A toy robot's foot is a hollow ABS moulding, open below. This part closes it for good and is what the figure stands on.

Positions are from the ankle axis, seen from above: x sideways, y toward the heel.
- Foot's rim: 1.75 mm wide, 1 mm above the floor, about 91 mm long and 48 mm wide, reaching from y −52.45 to 38.45. Its outer 0.45 mm is a raised band round the foot.
- Sockets in the foot, opening at the rim's height: round, 3 mm, at (0, 29); a slot, 3 × 3.6 mm along y, at (0, −36); round, 3 mm, at (±12, 4).
- The distance between the first two scatters by ±0.17 mm from moulding to moulding, and nothing is reamed.
- A pull of 90 N must not take it off.
- The same part serves both feet: 200,000 a year.

The foot leaves 1 mm under its rim, so this is a flat ABS plate of that thickness, injection moulded to an outline 0.45 mm inside the rim's, where the band begins. Its edge leans in by 10° toward the floor. Being ABS on ABS, it can be solvent-cemented. The plate is about 230 mm round and covers the inner 1.3 mm of the rim, some 300 mm²; at 2 MPa that bears 600 N against the 90 N pull.

Four pins, 5 mm long with lead-ins, place it while the cement sets. The heel pin is 2.94 mm across in its round socket and fixes the position. The toe pin has the same size, but its slot lets it move by more than 0.3 mm each way along the foot, about twice the scatter. It only stops the plate from swinging.

The two side pins are 2.6 mm. Their 0.2 mm of clearance all round keeps them from fighting the other two, and they still hold a warped edge in line.

The model, in CadQuery:

```python
"""Sole."""

import math
import cadquery as cq

BORE_DRAFT = 0.7
CEMENT = 0.06  # play on the diameter of pins that are solvent-cemented
PIN_D, PIN_L = 3, 5
PIN_PLAY = 0.4
SOLE_T = 1
FOOT_LEVELS = [(SOLE_T, [(6.5, -52), (13, -46.5), (18, -21), (22.5, -16), (23.5, 2), (23, 20), (17.5, 33), (8, 38)]),
               (5, [(6.4, -51.8), (12.8, -46.3), (17.8, -20.9), (22.3, -15.9), (23.3, 2), (22.8, 19.9), (17.3, 32.8), (7.9, 37.8)]),
               (12, [(5.8, -49), (11.4, -44), (16.3, -20.4), (21.3, -15), (22.2, 2), (21.6, 19), (16.3, 31), (7.4, 35.8)]),
               (17.5, [(4.6, -38), (8.6, -35), (14, -19.5), (18, -14.3), (19, 2), (18.5, 18), (14.3, 28), (6.5, 32.5)]),
               (23.5, [(6.5, -17.6), (9.5, -17.2), (11.2, -15.8), (12.4, -13), (13.5, 2), (13.5, 17), (11, 24), (5.2, 27.5)]),
               (27.5, [(6.5, -15.6), (9.3, -15.4), (10.6, -14.4), (10.8, -12.6), (11, 2), (11, 16), (9, 22), (4.5, 24.5)])]
SOLE_DATUM, SOLE_SLOT = (0, 29), (0, -36)  # two close pins set the sole, in a round socket and in a slot; it is solvent-cemented to the rim and the ends of the bosses
SOLE_GUIDES = [(-12, 4), (12, 4)]


def tan(angle):
    return math.tan(math.radians(angle))


def both(half):
    """A symmetric outline from one half of it."""
    return half + [(-u, v) for u, v in reversed(half)]


def outline(corners, inset=0):
    """The corners (u, v) of a counterclockwise outline, drawn in by inset."""
    points = [cq.Vector(u, v, 0) for u, v in corners]
    normals = [(b - a).normalized().cross(cq.Vector(0, 0, 1)) for a, b in zip(points, points[1:] + points[:1])]
    moved = [p - (normals[k - 1] + normals[k]) * (inset / (1 + normals[k - 1].dot(normals[k])))
             for k, p in enumerate(points)]
    return [(p.x, p.y) for p in moved]


def pin(at, d, h0, h1, size=0.3):
    """A pin, d across at h0, with a lead-in at its tip."""
    back = h1 - size
    r = d / 2 - (back - h0) * tan(BORE_DRAFT)
    return (
        cq.Workplane("XZ")
        .polyline([(0, h0), (d / 2, h0), (r, back), (r - size, h1), (0, h1)])
        .close()
        .revolve(360, (0, 0), (0, 1))
        .translate((*at, 0))
    )


corners = both(FOOT_LEVELS[0][1])
sole = (
    cq.Workplane("XY")
    .polyline(outline(corners, SOLE_T * tan(10)))
    .close()
    .workplane(offset=SOLE_T)
    .polyline(outline(corners))
    .close()
    .loft(ruled=True)
)
for spot in (SOLE_DATUM, SOLE_SLOT):
    sole = sole.union(pin(spot, PIN_D - CEMENT, SOLE_T, SOLE_T + PIN_L))
for spot in SOLE_GUIDES:
    sole = sole.union(pin(spot, PIN_D - PIN_PLAY, SOLE_T, SOLE_T + PIN_L))

result = sole
```
